Six posts hold the upper deck of a small robot car above the lower one, and the posts are needed at 120,000 a year.

What each post meets:
- Both decks are 2.5 mm acrylic sheets with 3.3 mm holes. Their facing surfaces must be 30 mm apart.
- An M3 x 8 screw comes through each deck, one from below and one from above, on the same axis.
- The upper deck brings up to 8 N in all, boards and payload together, plus knocks when the car hits a wall.
- The lower screw is tightened first. When the upper one is driven, the post must not turn with it, so someone has to be able to hold it with a small spanner.
- The upper deck is taken off again for repairs, many times over the car's life.
- Dry classrooms.

Repeated removal asks for metal threads, and a spanner asks for flats. Free-cutting brass hexagon bar, 5 mm across flats, gives both: it is sawn to length, then faced, drilled and tapped at each end, and the flats need no machining.

The length is 30 mm between faces. An M3 x 8 screw passes 2.5 mm of deck and enters 5.5 mm, so I tap 7 mm of full thread and drill 9.5 to leave room for the tap's lead. The middle stays solid.

The wall beside the thread is 1 mm at the flats. The 8 N from the deck is nothing to it. Each thread's mouth is countersunk to 3.4 mm, so that the first turn doesn't raise a burr against the acrylic. The outer corners are chamfered at both ends.

The model, in CadQuery:

```python
"""Pillar. Brass hexagon, tapped M3 at both ends."""

from math import cos, radians, tan
import cadquery as cq

PILLAR_L, PILLAR_AF, PILLAR_THREAD, PILLAR_DRILLED = 30, 5, 7, 9.5
M3 = 3

point = 1.25 / tan(radians(59))
end_cut = (
    cq.Workplane("XZ")
    .polyline([
        (0, 0),
        (1.7, 0),
        (M3 / 2, 0.2),
        (M3 / 2, PILLAR_THREAD),
        (1.25, PILLAR_THREAD),
        (1.25, PILLAR_DRILLED),
        (0, PILLAR_DRILLED + point),
    ])
    .close()
    .polyline([(2.4, 0), (3, 0), (3, 0.6)])
    .close()
    .revolve(360, (0, 0, 0), (0, 1, 0))
)

pillar = (
    cq.Workplane("XY")
    .polygon(6, PILLAR_AF / cos(radians(30)))
    .extrude(PILLAR_L)
    .cut(end_cut)
    .cut(end_cut.mirror("XY", (0, 0, PILLAR_L / 2)))
)

result = pillar
```
